- Box of a classroom data logger that stands on toy limbs; pupils must see inside. 5,000 a year.
- Datum: middle of the underside; x right, y back, z up, in mm.
- Toy pins enter from below at x ±16, y −8, 0 and 8: 4.8 bore, 6.2 × 0.8 recess, and a 5.3 lip that catches at z 7.0. Two of them carry the 105 g figure.
- Two 4 mm pegs, 15 apart, slide 15 in from the back, along the underside.
- Base board 36.9 × 34.1, underside at z 10.4.
- Three cards, 39.2 wide and 1.6 thick, drop in: front faces at y −4.1, 3.5 and 11, lower edges at z 16.5.
- Lid 42.5 square, seated at z 40.1. Its four barbs, 2.8 wide, catch in the side walls at y ±16.2, 8 to 10 below the seat.
- Front sensors at (x, z): light (−10, 28.3), air (15.8, 35.2) and (4, 16.5), sound (−12.2, 37.3).
- 20 mm speaker at the rear, centre z 24.1.
- 0.9 mm cord loops through the floor.

The contents must show and pins must snap in, so I mould it in clear polycarbonate with 2.4 mm walls. The core forms the inside, with 0.6 degrees of draft. Outside, 1 degree over 40 mm would take 0.7 mm off each side and spoil the match with the square lid, so four slides form upright walls. They also form the front holes, the four 3.6 × 2.4 mm barb windows and a grille of nineteen 2.2 mm holes for the speaker.

Six bosses end at 7.0 mm, where the pins' lips spring out; a shallow flute up the wall above each boss gives the lip room. Four ledges carry the base board, and two posts keep it against the rear wall. The cards are wider than the cavity, so they run in 1.8 mm grooves in the side walls, which widen upward for easy entry. The peg grooves narrow to 4.05 mm at their blind ends and break through the underside in a mouth of 3.1 to 3.5 mm, so a peg cannot drop out.

CAD program (CadQuery, mm):

```python
"""Case."""

import math
import cadquery as cq

DRAFT, FIT_DRAFT = 1, 0.6
SIDES = (-1, 1)
GRID = 8
HOLE_D = 4.8
HOLE_L = 7.8
COUNTERBORE_D = 6.2
COUNTERBORE_L = 0.8
LEAD_IN = 0.5
CUBE = 42.5
WALL = 2.4
CASE_H = CUBE - WALL
INSIDE = CUBE / 2 - WALL
CORNER_R = 1.2
MOUNT_X = 2 * GRID
MOUNT_HOLES = [(side * MOUNT_X, k * GRID) for side in SIDES for k in (-1, 0, 1)]
MOUNT_BOSS_D, MOUNT_FLUTE_D = 7, 5.6  # a flute up the side wall over each boss makes room for the pin's lip
GROOVE_D, GROOVE_Z, GROOVE_L, GROOVE_PITCH = 4.05, 1.3, 15, 15  # fischertechnik grooves, for 4 mm pegs up to their blind end
GROOVE_ROOF_W, GROOVE_ROOF_H = 6.6, 4.4
FRONT_HOLES = [(-10, 28.3, 5.4), (15.8, 35.2, 3.4), (4, 16.5, 3.6), (-12.2, 37.3, 2.6)]  # x, z, diameter: light, air, air and sound
LANYARD_HOLES, LANYARD_HOLE_D = [(12.6, -16.9), (16.6, -16.9)], 1.6
LEDGE_Y, LEDGE_L, LEDGE_W, LEDGE_STOP_H = 14.2, 2.4, 1.4, 1.6
GRILLE_D, GRILLE_PITCH = 2.2, 3.6
GUIDE_PLAY, GUIDE_FLOOR = 0.1, 0.2  # grooves in the side walls lead the rear cards onto their sockets; the pins of a turned card miss the socket
HOOK_Y = 16.2
HOOK_W = 2.8
HOOK_L = 10
HOOK_NOSE = 2
HOOK_PLAY = 0.4
BASE_T = 1.2
BASE_Z = 10.4
BASE_FRONT = -15.6
BASE_TOP = BASE_Z + BASE_T
BOARD_R = 1
CARD_T = 1.6
REAR_CARD_W = 39.2
CARD_Y = {"sensor": -12.5, "controller": -4.1, "radio": 3.5, "port": 11}  # front faces
BUS_SOCKET_H = 4.3
BUS_FACE = 3
BUS_ROW = 2.4  # above a card's lower edge
CARD_Z = BASE_TOP + BUS_SOCKET_H + BUS_FACE - BUS_ROW
SPEAKER_Y = 7.6


def sunk(outline, floor):
    """The room of a drafted pocket, from the rim down to floor."""
    return outline.extrude(CASE_H - floor, taper=FIT_DRAFT).mirror("XY").translate((0, 0, CASE_H))


def widening(floor):
    """How much wider a drafted pocket is at the rim than at its floor."""
    return 2 * (CASE_H - floor) * math.tan(math.radians(FIT_DRAFT))


def pin_hole():
    """The room of a counterbored pin hole along Z, up to the top of its boss."""
    throat = HOLE_D / 2
    mouth = throat + (HOLE_L / 2 - COUNTERBORE_L) * math.tan(math.radians(FIT_DRAFT))
    return (
        cq.Workplane("XZ")
        .polyline([
            (0, 0),
            (COUNTERBORE_D / 2, 0),
            (COUNTERBORE_D / 2, COUNTERBORE_L),
            (mouth, COUNTERBORE_L),
            (throat, HOLE_L / 2),
            (mouth, HOLE_L - COUNTERBORE_L),
            (0, HOLE_L - COUNTERBORE_L),
        ])
        .close()
        .revolve(360, (0, 0, 0), (0, 1, 0))
    )


def grille_holes():
    ring = [(GRILLE_PITCH * k * math.cos(2 * math.pi * n / (6 * k)), GRILLE_PITCH * k * math.sin(2 * math.pi * n / (6 * k))) for k in (1, 2) for n in range(6 * k)]
    return [(x, CARD_Z + SPEAKER_Y + z) for x, z in [(0, 0), *ring]]


def case_room():
    outline = cq.Sketch().rect(2 * INSIDE, 2 * INSIDE).vertices().fillet(BOARD_R)
    return sunk(cq.Workplane("XY").placeSketch(outline), WALL)


def board_stop():
    """A post that keeps the base board against the rear wall, with a lead-in."""
    return (
        cq.Workplane("XY")
        .center(0, BASE_FRONT - LEDGE_W / 2)
        .rect(LEDGE_W + 0.6, LEDGE_W)
        .extrude(BASE_Z + LEDGE_STOP_H, taper=FIT_DRAFT)
        .faces(">Z")
        .edges(">Y")
        .chamfer(LEAD_IN)
    )


boss_h = HOLE_L - COUNTERBORE_L
guide_floor = CARD_Z - GUIDE_FLOOR
guides = [(0, y + CARD_T / 2) for name, y in CARD_Y.items() if name != "sensor"]

case = cq.Workplane("XY").rect(CUBE, CUBE).extrude(CASE_H).edges("|Z").fillet(CORNER_R)
case = case.cut(case_room())

# bosses, groove roofs, ledges and stops
bosses = cq.Workplane("XY").pushPoints(MOUNT_HOLES).circle(MOUNT_BOSS_D / 2).extrude(boss_h, taper=FIT_DRAFT)
roofs = (
    cq.Workplane("XY")
    .pushPoints([(side * GROOVE_PITCH / 2, CUBE / 2 - GROOVE_L / 2 - 1) for side in SIDES])
    .rect(GROOVE_ROOF_W, GROOVE_L + 0.6)
    .extrude(GROOVE_ROOF_H, taper=DRAFT)
)
ledges = (
    cq.Workplane("XY")
    .pushPoints([(side * (INSIDE - LEDGE_W / 2), y) for side in SIDES for y in (-LEDGE_Y, LEDGE_Y)])
    .rect(LEDGE_W + 1, LEDGE_L)
    .extrude(BASE_Z, taper=DRAFT)
)
case = case.union(bosses).union(roofs).union(ledges)
for side in SIDES:
    case = case.union(board_stop().translate((side * (INSIDE - 0.1), 0, 0)))

# pin holes, with the flutes over them
for x, y in MOUNT_HOLES:
    case = case.cut(pin_hole().translate((x, y, 0)))
flutes = cq.Workplane("XY").pushPoints(MOUNT_HOLES).circle((MOUNT_FLUTE_D + widening(boss_h)) / 2)
case = case.cut(sunk(flutes, boss_h))

# card guides
guide_outlines = (
    cq.Workplane("XY")
    .pushPoints(guides)
    .rect(
        REAR_CARD_W + 3 * GUIDE_PLAY + widening(guide_floor),
        CARD_T + 2 * GUIDE_PLAY + widening(guide_floor),
    )
)
case = case.cut(sunk(guide_outlines, guide_floor))

case = case.cut(cq.Workplane("XY").pushPoints(LANYARD_HOLES).circle(LANYARD_HOLE_D / 2).extrude(WALL))

# the two grooves that enter the underside from the back
groove_flare = GROOVE_L * math.tan(math.radians(FIT_DRAFT))
for side in SIDES:
    groove = cq.Solid.makeCone(
        GROOVE_D / 2 + groove_flare,
        GROOVE_D / 2,
        GROOVE_L,
        cq.Vector(side * GROOVE_PITCH / 2, CUBE / 2, GROOVE_Z),
        cq.Vector(0, -1, 0),
    )
    case = case.cut(cq.Workplane(obj=groove))

# openings in the front, rear and side walls
for x, z, d in FRONT_HOLES:
    case = case.cut(cq.Workplane("XZ").workplane(offset=INSIDE - 0.5).center(x, z).circle(d / 2).extrude(WALL + 1))
grille = (
    cq.Workplane("XZ")
    .workplane(offset=-(INSIDE - 0.5))
    .pushPoints(grille_holes())
    .circle(GRILLE_D / 2)
    .extrude(-(WALL + 1))
)
hook_holes = (
    cq.Workplane("YZ")
    .pushPoints([(side * HOOK_Y, CASE_H - HOOK_L + (HOOK_NOSE - HOOK_PLAY) / 2) for side in SIDES])
    .rect(HOOK_W + 2 * HOOK_PLAY, HOOK_NOSE + HOOK_PLAY)
    .extrude(CUBE, both=True)
)
case = case.cut(grille).cut(hook_holes)

result = case
```
